On the arm of a flying camera sits the controller, and it needs a weatherproof home. The circuit board is 88 × 54 mm and 1.6 thick, with M3 holes 80 × 46 mm apart; its mated plugs stand 17.5 mm above it, and their leads must turn over and go down into the arm. Zero is the centre of the arm's 26 mm lead hole. The arm has M4 threads at (−7, 20), (19, 12), (19, −12) and (43, −12) mm, x along the box and y upward. Five panel sockets with M8 × 0.75 threads are wanted, three on the upper side and two on the rear end. A flat cover closes the front, on a 3 mm foam gasket that spacers hold at 2 mm. Rain, and some condensation. 12 a year.

At 12 a year a milled box beats a folded one: the socket threads, cover threads and board seats all come out of the solid, with no corner seams to seal. It is 6061, painted.

The board lies beside the lead hole, 2 mm past its edge. Outside, the box is 154 × 68 mm with 3 mm walls, which leaves 28 mm on the hole's other side for one of the upper sockets. Ledges lift the board 5 mm off the floor, clear of the 2.2 mm heads of the M4 screws beneath it. 3 mm would clear them too, but would leave only 6 mm of metal for the board's four M3 threads. Its 6 mm screws reach 4.4 mm past the board, so the threads are 5 mm deep, and 7.25 mm with the tap's run-out and the drill's point: they would break through the box's back and let rain in. With 8 mm of metal they end 0.75 mm short of it. The screws go in with threadlocker.

Board and plugs reach 27.1 mm. The box is 41 mm deep and the gasket adds 2 mm, so nearly 16 mm remains for leads to turn over toward the hole.

The room's corners have a 15 mm radius. That suits a stout cutter and leaves metal for the cover's four M3 threads. The five sockets screw straight into the walls, and a 3 mm hole in the lower side drains condensation.

The model, in CadQuery:

```python
"""Controller box. x = y = 0 is the middle of the box, so the lead hole's centre lies at x = -33; z = 0 is the face that lies on the arm."""

import cadquery as cq

BOARD_EDGE = 4
WEEP_D = 3
BOX = (154, 68, 41)
BOX_WALL = 3
CONTROL_BOARD, CONTROL_X, BOX_WINDOW_X = (88, 54), 26, -33
PITCH = {3: 0.5}
CLEARANCE = {4: 4.5}


def corners(w, h, x=0, y=0):
    return [(x + i * w / 2, y + j * h / 2) for i in (-1, 1) for j in (-1, 1)]


def board_holes(size, x=0, y=0):
    return corners(size[0] - 2 * BOARD_EDGE, size[1] - 2 * BOARD_EDGE, x, y)


def rounded_block(w, h, r, z0, z1, x=0):
    return cq.Workplane("XY", origin=(x, 0, z0)).rect(w, h).extrude(z1 - z0).edges("|Z").fillet(r)


def tapped_hole(m, depth):
    """A blind tapped hole that opens at z = 0: the thread, then the end of its drill."""
    d, deep = m - PITCH[m], depth + 3 * PITCH[m]
    return (
        cq.Workplane("XZ")
        .polyline([(0, 0), (m / 2, 0), (m / 2, -depth), (d / 2, -depth), (d / 2, -deep), (0, -deep - 0.3 * d)])
        .close()
        .revolve(360, (0, 0, 0), (0, 1, 0))
    )


BOX_POINTS, WINDOW_D = [(-40, 20), (-14, 12), (-14, -12), (10, -12)], 26      # screws into the arm, from the middle of the box; diameter of the lead hole
LID_POINTS = corners(BOX[0] - 9, BOX[1] - 9)
BOSS_Z, PORT_Z = 8, 21      # the ledges are high enough for the board's threads to end inside the floor
PORT_D = 8
TOP_PORTS, REAR_PORTS = [(x, 0) for x in (-56, 14, 56)], [(y, 0) for y in (-14, 14)]


def make_controller_box():
    room = (BOX[0] - 2 * BOX_WALL, BOX[1] - 2 * BOX_WALL)
    box = rounded_block(BOX[0], BOX[1], 5, 0, BOX[2])
    box = box.cut(rounded_block(*room, 15, BOSS_Z, BOX[2]))

    # pockets between the ledges
    box = box.cut(rounded_block(room[0] - 6, CONTROL_BOARD[1] - 15, 7, BOX_WALL, BOSS_Z))
    for x, wide in ((CONTROL_X, CONTROL_BOARD[0] - 18), (BOX_WINDOW_X - 6, 40)):
        box = box.cut(rounded_block(wide, CONTROL_BOARD[1] + 8, 7, BOX_WALL, BOSS_Z, x))

    # lead hole and arm screws, through the floor
    box = box.cut(cq.Workplane("XY").center(BOX_WINDOW_X, 0).circle(WINDOW_D / 2).extrude(BOX_WALL))
    box = box.cut(cq.Workplane("XY").pushPoints(BOX_POINTS).circle(CLEARANCE[4] / 2).extrude(BOX_WALL))

    # threads for the lid and the board
    for points, z, depth in ((LID_POINTS, BOX[2], 8), (board_holes(CONTROL_BOARD, CONTROL_X), BOSS_Z, 5)):
        for x, y in points:
            box = box.cut(tapped_hole(3, depth).translate((x, y, z)))

    # weep hole and ports, through the walls
    weep = cq.Workplane("XZ", origin=(56, -BOX[1] / 2, 12)).circle(WEEP_D / 2).extrude(-BOX_WALL)
    top = cq.Workplane("XZ", origin=(0, BOX[1] / 2, PORT_Z)).pushPoints(TOP_PORTS).circle(PORT_D / 2).extrude(BOX_WALL + 1)
    rear = cq.Workplane("YZ", origin=(BOX[0] / 2, 0, PORT_Z)).pushPoints(REAR_PORTS).circle(PORT_D / 2).extrude(-BOX_WALL - 1)
    return box.cut(weep).cut(top).cut(rear)


result = make_controller_box()
```
